Please design the gear on the motor that turns a robot about its upright axis. Measure from the motor's flange face, along the shaft.

The shaft is 32 mm in diameter from its shoulder at 22 mm to its end at 79 mm, with a key 10 mm wide and an M8 thread in the end for a 38 mm washer. The mating gear has 106 teeth of module 2.5 at 20°, ground; its axis is 160 mm away and its teeth lie between 56 and 78 mm. The pinion goes in with the motor, through a 114.3 mm bore.

Peak torque is 56 N·m, both ways, at up to 3,200 rpm, in grease. Play in the mesh shows at the tool, so keep it small. We need 4,000 a year.

Centre distance and module leave one answer: 2 × 160 / 2.5 − 106 = 22 teeth, 60 mm over the tips. That passes the motor's bore easily.

The teeth run from 55 to 79.5 mm, so they overlap the mating gear by at least 1 mm at each end. A plain hub, 46 mm in diameter, reaches back from the teeth to the shaft's shoulder at 22 mm. The far end stands 0.5 mm beyond the shaft, so the washer presses on the pinion and clamps it against the shoulder.

At peak the teeth carry 56 / 0.0275 = 2.0 kN. Over 22 mm of contact that is about 110 MPa at the root, light for case-hardened 16MnCr5. Over the keyway's corners 4.4 mm of steel remains below the teeth, and 3 mm in the hub.

The blank is turned, broached and hobbed, then hardened. Bore and flanks are ground afterwards, because hardening distorts them; each tooth is only 0.05 mm thin for backlash.

The model, in build123d:

```python
"""J1 pinion."""

import math
from build123d import *

AHEAD = (1, 0, 0)
LEFT = (0, 1, 0)
RIGHT = (0, -1, 0)


def facing(way, x=0, y=0, z=0):
    """A frame whose Z points that way; its X lies along X, or along Y if Z does."""
    return Plane((x, y, z), x_dir=LEFT if way[0] else AHEAD, z_dir=way).location


def polar(r, angle, x=0, y=0):
    return (x + r * math.cos(math.radians(angle)), y + r * math.sin(math.radians(angle)))


KEYS = {5: (5, 3, 2.3), 6: (6, 3.5, 2.8), 10: (8, 5, 3.3)}  # DIN 6885 by width: height, depth in the shaft, depth in the hub
J1_MODULE = 2.5
J1_TEETH = (22, 106)
J1_PINION = [(16, 22, -0.5), (23, 22, -1), (23, 55), (30, 55), (30, 79.5), (16, 79.5, -0.5)]
BACKLASH = 0.02


def outline(points):
    """A face from corners (x, y), (x, y, radius) or (x, y, -chamfer)."""
    corners, edges = [], []
    for before, here, after in zip(points[-1:] + points[:-1], points, points[1:] + points[:1]):
        p, size = Vector(*here[:2]), here[2] if len(here) > 2 else 0
        a, b = (Vector(*before[:2]) - p).normalized(), (Vector(*after[:2]) - p).normalized()
        half = math.radians(a.get_angle(b)) / 2
        back = size / math.tan(half) if size > 0 else -size
        crown = p + (a + b).normalized() * (size / math.sin(half) - size) if size > 0 else None
        corners.append((p + a * back, crown, p + b * back))
    for (start, crown, end), (onward, _, _) in zip(corners, corners[1:] + corners[:1]):
        if start != end:
            edges.append(Edge.make_line(start, end) if crown is None else Edge.make_three_point_arc(start, crown, end))
        if end != onward:
            edges.append(Edge.make_line(end, onward))
    face = Face(Wire(edges))
    return face if face.normal_at().Z > 0 else -face


def oblong(w, h, r=0, x=0, y=0):
    return [(x - w / 2, y - h / 2, r), (x + w / 2, y - h / 2, r), (x + w / 2, y + h / 2, r), (x - w / 2, y + h / 2, r)]


def slab(shape, z0, z1, at=Location(), edge=0):
    """An outline extruded from z0 to z1, with its two rims rounded by edge."""
    face = outline(shape) if isinstance(shape, list) else shape
    solid = Solid.extrude(face.moved(Pos(0, 0, min(z0, z1))), (0, 0, abs(z1 - z0)))
    if edge:
        levels = solid.edges().group_by(Axis.Z)
        solid = solid.fillet(edge, levels[0] + levels[-1])
    return solid.moved(at)


def turned(profile, at=Location()):
    return Solid.revolve(outline(profile).moved(facing(RIGHT)), 360, Axis.Z).moved(at)


def hub_keyway(bore, z0, z1, width=6):
    top = bore / 2 + KEYS[width][2]
    return slab(oblong(top, width, x=top / 2), z0, z1)


def half_tooth(module, teeth, r, angle=20, backlash=BACKLASH):
    """Half the angle of an involute tooth at radius r."""
    pitch, pressure = module * teeth / 2, math.radians(angle)
    slope = math.acos(min(pitch * math.cos(pressure) / r, 1))
    return math.degrees((math.pi / 2 - backlash) / teeth + math.tan(pressure) - pressure - math.tan(slope) + slope)


def tooth_line(module, teeth, angle=20, backlash=BACKLASH):
    """The outline of a gear or a spline; a tooth stands on +X."""
    pitch = module * teeth / 2
    root, tip = pitch - 1.25 * module, pitch + 1.1 * module
    foot, edges = max(root, pitch * math.cos(math.radians(angle))), []
    for k in range(teeth):
        rise, fall, onward = ([polar(r, 360 * n / teeth + side * half_tooth(module, teeth, r, angle, backlash)) for r in (root, foot, pitch, tip)] for n, side in ((k, -1), (k, 1), (k + 1, -1)))
        edges += [Edge.make_three_point_arc(*rise[1:]), Edge.make_line(rise[3], fall[3]), Edge.make_three_point_arc(*fall[1:]), Edge.make_line(fall[0], onward[0])]
        if foot > root:
            edges += [Edge.make_line(*rise[:2]), Edge.make_line(*fall[:2])]
    return Wire(edges)


def tooth_gaps(module, teeth, z0, z1, angle=20, backlash=BACKLASH):
    """What the hob takes away."""
    return slab(Face(Wire.make_circle(module * (teeth / 2 + 2)), [tooth_line(module, teeth, angle, backlash)]), z0, z1)


def tooth_span(profile):
    tip = max(p[0] for p in profile)
    return sorted(p[1] for p in profile if p[0] == tip)


def bore_span(profile, seat=0):
    """The keyed bore and its two ends. seat: its diameter, if it has a shoulder."""
    bore = seat / 2 or min(p[0] for p in profile)
    along = [p[1] for p in profile if p[0] <= bore]
    return 2 * bore, min(along), max(along)


profile = J1_PINION
module = J1_MODULE
teeth = J1_TEETH[0]
key = 10
seat = 0

with BuildPart() as gear:
    add(turned(profile))
    add(hub_keyway(*bore_span(profile, seat), key), mode=Mode.SUBTRACT)
    add(tooth_gaps(module, teeth, *tooth_span(profile)), mode=Mode.SUBTRACT)

result = gear.part
```
